- Housing that bends in a robot's forearm fork and carries the tool's reducer. Datum: wrist centre; bend axis y, tool axis x.
- The fork is 78 mm wide inside.
- Right: reducer 70 across, seated at y = −16, eight M3 on a 64 circle; behind it a plate 55 × 2.5.
- Left: bearing 30 × 42 × 7 starting at y = 25, and outside it a lip seal 35 × 42 × 4.
- Front: reducer with a 56 mm body and a face at x = 56, six M4 on 65. Behind it a shaft housing with a 25 mm pilot and a flange 52 × 2.5, front face x = 48, six M3 on 44.
- Bevel gears, about 29 mm across, mesh at the centre in grease.
- Zero of the bend: a 4 mm gauge pin through the fork's left cheek at x = 0, z = 33. An M3 screw head on top, at x = 0, y = −34.5, shows the bend against the right cheek.
- Peak torque: 23 N m in bend, 16 at the tool. Payload: 3 kg, 190 mm ahead.
- Make 1,000 a year.

The bevel gears and both reducers only run well if their seats agree, so one casting holds them all. Every seat on the bend axis is cut in one set-up.

It is a cored sand casting in A356. The barrel has an 82 mm diameter and is 76 long, so it clears the fork by 1 mm each side and leaves at least 5 mm of wall round the 70 mm reducer seat. A 75 mm nose runs forward to the tool reducer.

The left bore is 13 mm deep: 7 for the bearing, 4 for the seal and 2 between them. A 38 mm passage behind it lets the gear through on its shaft.

Gears and bend reducer share one grease room, and the tool reducer has its own. Each room has an M5 inlet and outlet. The gear room's outlet lies on the tool axis, where a key can also reach the gear's end screw.

CAD program (build123d, mm):

```python
"""Wrist body."""

import math
from collections import namedtuple
from functools import cache
from build123d import *

Thread = namedtuple("Thread", "pitch core clear head")
METRIC = {3: Thread(0.5, 2.5, 3.4, 5.5), 4: Thread(0.7, 3.3, 4.5, 7), 5: Thread(0.8, 4.2, 5.5, 8.5), 6: Thread(1, 5, 6.6, 10), 8: Thread(1.25, 6.8, 9, 13), 10: Thread(1.5, 8.5, 11, 16)}
METRIC[12] = Thread(1, 11, 12.4, 15)  # M12 x 1
METRIC[20] = Thread(1.5, 18.5, 20.5, 20)  # M20 x 1.5
DRAFT = 1.5
STOCK = 2.5  # on the machined faces of castings
TIGHT = 0.01
LEAD_IN = 0.5
HOME_PIN = 4  # a gauge pin through two reamed holes sets each axis to its zero
GREASE_PLUG = 5


def polar(r, angle, centre=(0, 0)):
    return centre[0] + r * math.cos(math.radians(angle)), centre[1] + r * math.sin(math.radians(angle))


def bolt_circle(d, count, first=0, centre=(0, 0)):
    return [polar(d / 2, first + 360 * k / count, centre) for k in range(count)]


def oblong(a0, a1, b0, b1, r):
    """A rectangle with round corners, as four circles (a, b, r)."""
    return [(a0 + r, b0 + r, r), (a1 - r, b0 + r, r), (a1 - r, b1 - r, r), (a0 + r, b1 - r, r)]


Reducer = namedtuple("Reducer", "outer ring spline length outer_circle outer_count screw inner_circle inner_count pilot out_pilot bore shaft shaft_out cup")
SIZE_14 = Reducer(70, 14, 54, 23, 64, 8, 3, 44, 6, 0, 36, 0, 8, 0, 35)
CUP_BODY_D = 56
CUP_SCREWS = bolt_circle(65, 6, 0)


def outer_holes(size, centre=(0, 0)):
    return bolt_circle(size.outer_circle, size.outer_count, 180 / size.outer_count, centre)


def inner_holes(size, centre=(0, 0)):
    return bolt_circle(size.inner_circle, size.inner_count, 180 / size.inner_count, centre)


Bearing = namedtuple("Bearing", "bore outer width split")
BEARING_6806 = Bearing(30, 42, 7, 33.8)
FORK_GAP = 39
CARTRIDGE_FLANGE = 2.5
B_HOME = [(0, 33)]
WRIST_R, WRIST_HALF, NOSE_D, NOSE_FACE = 41, 38, 75, 56
WRIST_BLOCK, WRIST_BLOCK_HALF = 36, 32  # the barrel runs on flat above and below, over the root of the nose
WRIST_MARK, WRIST_MARK_SEAT = [(0, -34.5)], WRIST_R - 1
B_SEAT = SIZE_14.length - FORK_GAP
T_CARTRIDGE_FACE, T_CARTRIDGE_PILOT = 48, 25
BEVEL_BACK = 20
INNER_BEARING = BEVEL_BACK
SUPPORT_BEARING = 25
B_PLATE_D = 55
B_PLATE = 2.5
WAYS = {"+X": (1, 0, 0), "-X": (-1, 0, 0), "+Y": (0, 1, 0), "-Y": (0, -1, 0), "+Z": (0, 0, 1), "-Z": (0, 0, -1)}


def sign(up):
    return 1 if up[0] == "+" else -1


def spot(up, level, at=(0, 0)):
    a, b = at
    return Vector({"X": (level, a, b), "Y": (a, level, b), "Z": (a, b, level)}[up[-1]])


def seat(up, level, at=(0, 0), turn=0):
    """The place of a part that stands on a face; turn is the angle of its x axis among the face's coordinates."""
    return Location(Plane(spot(up, level, at), x_dir=spot(up, 0, polar(1, turn)), z_dir=WAYS[up]))


def tangents(outline, grow=0):
    """An outline is a band laid anticlockwise round circles (a, b, r); r < 0 is an inside corner. Gives each arc's start, middle and end."""
    normals = []
    for (a, b, r), (a2, b2, r2) in zip(outline, outline[1:] + outline[:1]):
        normals.append(math.degrees(math.atan2(b2 - b, a2 - a) - math.acos((r - r2) / math.hypot(a2 - a, b2 - b))))
    arcs = []
    for (a, b, r), start, end in zip(outline, normals[-1:] + normals, normals):
        sweep = (end - start) % 360 if r > 0 else -((start - end) % 360)
        arcs.append([polar(r + grow, start + sweep * share, (a, b)) for share in (0, 0.5, 1)])
    return arcs


def band(outline, up, level, grow=0):
    if len(outline) == 1:
        return Wire.make_circle(outline[0][2] + grow, Plane(seat(up, level, outline[0][:2], 200)))
    arcs = [[spot(up, level, p) for p in arc] for arc in tangents(outline, grow)]
    return Wire([edge for arc, after in zip(arcs, arcs[1:] + arcs[:1]) for edge in (Edge.make_three_point_arc(*arc), Edge.make_line(arc[2], after[0]))])


def prism(outline, axis, start, end, grow=0):
    return Solid.extrude(Face(band(outline, "+" + axis[-1], start, grow)), spot(axis, end - start))


def drafted(outline, axis, parting, *ends, grow=0, edge=0, draft=DRAFT):
    """A prism that narrows from the parting to one end or to two, with these ends' edges rounded."""
    levels = sorted([parting, *ends])
    solid = Solid.make_loft([band(outline, "+" + axis, v, grow - abs(v - parting) * math.tan(math.radians(draft))) for v in levels], ruled=True)
    rims = [e for e in solid.edges() if any(all(abs((e @ t).dot(spot(axis, 1)) - v) < 1e-4 for t in (0, 0.5)) for v in ends)]
    return solid.fillet(edge, rims) if edge else solid


def rod(d, axis, start, end, at=(0, 0)):
    return Solid.make_cylinder(d / 2, abs(end - start), Plane(seat("+" + axis[-1], min(start, end), at, 200)))


def turned(profile, place=Location()):
    """A solid of revolution about z from its corners (diameter, z)."""
    return Solid.revolve(Face(Wire.make_polygon([(d / 2, 0, z) for d, z in profile])), 360, Axis.Z).moved(place)


def cut(*solids):
    add(solids, mode=Mode.SUBTRACT)


Flat = namedtuple("Flat", "up level outline clear", defaults=[STOCK + 6])  # a face or pocket floor, free for `clear` above it
Bore = namedtuple("Bore", "up level at d depth lead", defaults=[LEAD_IN])
Reamed = namedtuple("Reamed", "up level points d depth")
Tapped = namedtuple("Tapped", "up level points d depth")
Spotfaced = namedtuple("Spotfaced", "up level points d clear")  # counterbores: level is the seat of the head
REAM_STOCK, REAM_RUN_OUT, TAP_RUN_OUT = 0.2, 1, 2  # the last in pitches


def cutters(feature):
    up, level, out = feature.up, feature.level, sign(feature.up)
    if isinstance(feature, Flat):
        return [prism(feature.outline, up, level, level + out * feature.clear)]
    if isinstance(feature, Bore):
        d, lead = feature.d, feature.lead
        mouth = [(d, -lead), (d + 2 * lead, 0)] if lead else [(d, 0)]
        return [turned([(0, -feature.depth), (d, -feature.depth), *mouth, (0, 0)], seat(up, level, feature.at, 200))]
    if isinstance(feature, Spotfaced):
        return [rod(feature.d, up, level, level + out * feature.clear, at) for at in feature.points]
    d, depth = feature.d, feature.depth
    foot = [(0, -depth)]
    if isinstance(feature, (Tapped, Reamed)):
        core, more = (METRIC[d].core, TAP_RUN_OUT * METRIC[d].pitch) if isinstance(feature, Tapped) else (round(d - REAM_STOCK, 1), REAM_RUN_OUT)
        foot = [(0, -depth - more), (core, -depth - more), (core, -depth)]
    return [turned([*foot, (d, -depth), (d, 0), (0, 0)], seat(up, level, at, 200)) for at in feature.points]


def machine(features):
    for feature in features.values():
        cut(*cutters(feature))


@cache
def wrist_skin():
    with BuildPart() as skin:
        add(drafted([(0, 0, WRIST_R)], "Y", 0, -WRIST_HALF - STOCK, WRIST_HALF + STOCK))
        add(drafted(oblong(-3, WRIST_BLOCK, -WRIST_R, WRIST_R, 4), "Y", 0, -WRIST_BLOCK_HALF, WRIST_BLOCK_HALF, grow=-0.2, edge=2))
        add(turned([(0, 0), (NOSE_D, 0), (NOSE_D, NOSE_FACE + STOCK), (0, NOSE_FACE + STOCK + 1.5)], seat("+X", 0, (0, 0), 90)))
    return skin.part


@cache
def wrist_room():
    with BuildPart() as room:
        add(turned([(0, -48), (65, -48), (65, B_SEAT - STOCK), (50, B_SEAT - STOCK), (50, -8), (62, 2), (62, 17), (56, 22), (32, 22), (32, 48), (0, 48)], seat("+Y", 0, (0, 0), 180)))
        add(rod(CUP_BODY_D - 2 * STOCK, "X", T_CARTRIDGE_FACE, NOSE_FACE + 10))
    return room.part


WRIST_PORTS = {
    "gear grease inlet": Tapped("-Z", -WRIST_R, [(0, 12)], GREASE_PLUG, 12),
    "gear grease outlet": Tapped("-X", -WRIST_R, [(0, 0)], GREASE_PLUG, 14.5),
    "reducer T grease inlet": Tapped("-Z", -NOSE_D / 2, [(T_CARTRIDGE_FACE + 2.5, 0)], GREASE_PLUG, 12),
    "reducer T grease outlet": Tapped("+Z", NOSE_D / 2, [(T_CARTRIDGE_FACE + 2.5, 0)], GREASE_PLUG, 12),
}
WRIST_CUTS = {
    **WRIST_PORTS,
    "mark seat": Spotfaced("+Z", WRIST_MARK_SEAT, WRIST_MARK, 6, 2),
    "mark thread": Tapped("+Z", WRIST_MARK_SEAT, WRIST_MARK, 3, 6.5),
    "right face": Flat("-Y", -WRIST_HALF, [(0, 0, WRIST_R + 4)]),
    "reducer B seat": Bore("-Y", -WRIST_HALF, (0, 0), SIZE_14.outer, WRIST_HALF + B_SEAT),
    "bearing plate seat": Bore("-Y", B_SEAT, (0, 0), B_PLATE_D, B_PLATE, 0.3),
    "reducer B threads": Tapped("-Y", B_SEAT, outer_holes(SIZE_14), 3, 7),
    "left face": Flat("+Y", WRIST_HALF, [(0, 0, WRIST_R + 4)]),
    "support bearing seat": Bore("+Y", WRIST_HALF, (0, 0), BEARING_6806.outer - TIGHT, WRIST_HALF - SUPPORT_BEARING),
    "home pin hole": Reamed("+Y", WRIST_HALF, B_HOME, HOME_PIN, 5),
    "gear passage": Bore("-Y", SUPPORT_BEARING - 4, (0, 0), 38, 5, 0),
    "nose face": Flat("+X", NOSE_FACE, [(0, 0, NOSE_D / 2 + 4)]),
    "reducer T pilot": Bore("+X", NOSE_FACE, (0, 0), CUP_BODY_D, NOSE_FACE - T_CARTRIDGE_FACE + CARTRIDGE_FLANGE, 0.3),
    "cartridge pilot": Bore("+X", T_CARTRIDGE_FACE - CARTRIDGE_FLANGE, (0, 0), T_CARTRIDGE_PILOT, T_CARTRIDGE_FACE - CARTRIDGE_FLANGE - INNER_BEARING),
    "cartridge threads": Tapped("+X", T_CARTRIDGE_FACE - CARTRIDGE_FLANGE, inner_holes(SIZE_14), 3, 6.5),
    "reducer T threads": Tapped("+X", NOSE_FACE, CUP_SCREWS, 4, 8.5),
}
skin = wrist_skin()
room = wrist_room()
features = WRIST_CUTS

with BuildPart() as piece:
    add(skin)
    cut(*room.solids())
    machine(features)

result = piece.part
```
